A wheel turns on a fixed axle that has planet gears inside it. Your part closes the axle's outer end and carries the outer wheel bearing. Zero is the end face of the axle's three posts, plus outboard.

The posts have M8 threads, 15 mm deep, on a 52 mm circle at 60°, 180° and 300°. Three 10 mm planet pins on a 54 mm circle, at 0°, 120° and 240°, stick out 7 mm and need support; each end pushes with 1.3 kN. Their thrust washers rub on your zero face. The bearing's inner ring, 70 mm bore, lies from 0.5 to 13.5 mm, takes up to 10 kN, and must not be clamped against its partner. A turning cover starts at 17 mm. Grease enters through it on the axis and has to reach the gears. 400 a year.

The cap is a bridge between the posts and the bearing, so most of it stays solid. It is turned from C45, with the bearing seat ground to 69.98 mm, a slip fit for an inner ring that stands still.

The seat is 13.65 mm long. The 80 mm flange behind it therefore stops the bearing with 0.15 mm of float, and tightening the screws cannot load one bearing against the other.

Three blind holes of 10.01 mm, 7.5 mm deep, hold the free ends of the planet pins, which would otherwise be cantilevers. The M8 screws lie between them in counterbores 8.5 mm deep. Their heads stay below the outer face, so the cap can be 16.5 mm thick and still clear the turning cover by 0.5 mm.

A 3 mm hole on the axis lets the grease through to the gears.

The model, in build123d:

```python
"""Axle cap."""

import math
from build123d import *

def circle_of(pitch_d, count, first=0):
    """Evenly spaced places on a pitch circle."""
    turns = [math.radians(first + 360 * k / count) for k in range(count)]
    return [(pitch_d / 2 * math.cos(t), pitch_d / 2 * math.sin(t)) for t in turns]


LEAD = 0.5  # lead-in chamfer of bores and spigots
EDGE = 0.3  # lead-in chamfer of small holes and pins, and broken edges
TIGHT = 0.01  # oversize of the planet pins' holes, a close slip fit
LOOSE = 0.02  # seats of standing inner rings, g6
CLEAR = {2.5: 2.9, 3: 3.4, 4: 4.5, 5: 5.5, 6: 6.6, 8: 9}  # ISO 273 medium
COUNTERBORE = {3: (6, 3.5), 4: (8, 4.5), 6: (11, 6.5), 8: (14, 8.5)}  # for ISO 4762: across, deep
HUB_BEARING = (70, 110, 13)  # 16014, 25 kN static; it runs in the gears' grease
NEEDLES_2, THRUST_2 = (10, 14, 15), (10, 24, 1)  # HK1015, AS1024
SUN_TEETH = 18
PLANET_TEETH = 36
PLANETS = 3
MODULE_2 = 1
ORBIT_2 = circle_of(MODULE_2 * (SUN_TEETH + PLANET_TEETH), PLANETS)
PLANET_2_W = 16
ABUTMENT_D = 80
GEAR_2_AT, BEARING_GAP, HUB_FLOAT = 168, 0.5, 0.15  # the float keeps the two bearings from loading each other
AXLE_CAP_AT = GEAR_2_AT + PLANET_2_W + 2 * THRUST_2[2]
POST_SCREWS = circle_of(52, PLANETS, 60)
PLANET_PIN_L, PLANET_PIN_AT = 35, 158
AXLE_CAP_T, AXLE_CAP_SEAT_L, GREASE_WAY_D = 16.5, BEARING_GAP + HUB_BEARING[2] + HUB_FLOAT, 3
AXLE_SEAT_D = HUB_BEARING[0] - LOOSE
AXLE_CAP = [(GREASE_WAY_D, 0), (AXLE_SEAT_D, 0, LEAD), (AXLE_SEAT_D, AXLE_CAP_SEAT_L), (ABUTMENT_D, AXLE_CAP_SEAT_L), (ABUTMENT_D, AXLE_CAP_T, LEAD),
            (GREASE_WAY_D, AXLE_CAP_T)]
ABOVE, BELOW = (Align.CENTER, Align.CENTER, Align.MIN), (Align.CENTER, Align.CENTER, Align.MAX)


def chamfered(corners):
    """A half section's corners as (radius, z), with their chamfers cut."""
    points, out = [Vector(c[0] / 2, c[1]) for c in corners], []
    for k, (corner, here) in enumerate(zip(corners, points)):
        edge = corner[2] if len(corner) > 2 else 0
        near = (points[k - 1], points[(k + 1) % len(points)])
        out += [here + (other - here).normalized() * edge for other in near] if edge else [here]
    return [(p.X, p.Y) for p in out]


def half_section(corners):
    return Plane.XZ * Face(Wire.make_polygon(chamfered(corners)))


def facing(z, way=1):
    """The plane of a face across z that looks along way, with x and y as in the piece or y reversed."""
    return Plane((0, 0, z), x_dir=(1, 0, 0), z_dir=(0, 0, way))


def holes(plane, spots, d, depth, lead=0, far_lead=0):
    """Holes into a face, with a lead-in at the mouth and, if they go through, at the far end."""
    way = -1 if plane.z_dir.Z < -0.5 else 1
    with Locations(plane), Locations(*[(x, way * y) for x, y in spots]):
        Cylinder(d / 2, depth, align=BELOW, mode=Mode.SUBTRACT)
        if lead:
            Cone(d / 2, d / 2 + lead, lead, align=BELOW, mode=Mode.SUBTRACT)
        if far_lead:
            with Locations((0, 0, -depth)):
                Cone(d / 2 + far_lead, d / 2, far_lead, align=ABOVE, mode=Mode.SUBTRACT)


def counterbored(plane, spots, size, depth, edge=0):
    holes(plane, spots, CLEAR[size], depth)
    holes(plane, spots, *COUNTERBORE[size], edge)


CAP_PIN_DEPTH = PLANET_PIN_AT + PLANET_PIN_L - AXLE_CAP_AT + LEAD

with BuildPart() as cap:
    revolve(half_section(AXLE_CAP), Axis.Z)
    holes(facing(0, -1), ORBIT_2, NEEDLES_2[0] + TIGHT, CAP_PIN_DEPTH, EDGE)
    counterbored(facing(AXLE_CAP_T), POST_SCREWS, 8, AXLE_CAP_T)

result = cap.part
```
